Turned by a belt pulley, this upright screw moves a brass arm 15 mm down to press a needle into its seat, and must hold it there with the motor off. The datum is the top face of its single ball bearing, 6 × 15 × 5, whose inner ring is 8.9 across. Above it sit a pulley with a 6 mm D-shaped bore, 9 long and flat 2.6 from the axis, and an M5 locknut. Below it the arm's thread is 20.5 long and starts 6.5 down at rest, where the arm needs a stop. The arm pushes up with 49 N in use, 165 N if the motor stalls at the lower end, and moves at 12 mm/s. There are 2,000 to make a year.

An ordinary M8 × 1.25 thread does this: its lead angle is about 3°, far below the friction angle of steel on brass, so the arm stays put without current. The arm can then be cut with a stock tap. At 12 mm/s the screw turns 9.6 times a second, and 49 N needs only some 40 Nmm.

I turn it from 303 stainless, 64 mm long: the lead thread first, then the journal, held on the thread in soft jaws. The thread runs to 48 mm below the datum, 6 past the arm's lowest point, so the arm never runs off it.

A collar of 8.5 mm does two jobs. Its upper face carries the thrust into the bearing's inner ring alone, and its lower face, 6.5 down, is the arm's stop. The journal is 6.007 for a light press; a flat takes the pulley's torque, and an M5 end clamps pulley and bearing against the collar.

The model, in FreeCAD:

```python
"""Lock spindle."""

import FreeCAD as App
import Part
from FreeCAD import Vector

UP = Vector(0, 0, 1)
PULLEY_L = 9
JOURNAL = 6.007
FLAT_AT = 2.6


def turned(profile):
    """Revolves a closed list of (diameter, z) about an upright axis."""
    points = [Vector(d / 2, 0, z) for d, z in profile]
    section = Part.Face(Part.makePolygon(points + points[:1]))
    return section.revolve(Vector(0, 0, 0), UP, 360)


def journal(length):
    """A shaft's end from its shoulder: bearing seat, pulley seat, relief and M5 thread."""
    return [(JOURNAL, -length), (JOURNAL, 6.9), (JOURNAL - 0.6, 7.2), (3.8, 7.2), (3.8, 8.7), (5, 8.7), (5, 15.4), (3.8, 16), (0, 16)]


FLAT_FROM = -0.3


def journal_flat():
    return Part.makeBox(10 - FLAT_AT, 20, PULLEY_L - FLAT_FROM, Vector(FLAT_AT, -10, FLAT_FROM))


LOCK_SCREW = [(0, -48), (6.4, -48), (8, -47.2), (8, -9), (6.2, -9), (6.2, -6.5), (8.5, -6.5), (8.5, -5)] + journal(5)

spindle = turned(LOCK_SCREW).cut(journal_flat())

result = spindle.removeSplitter()
Part.show(result)
```
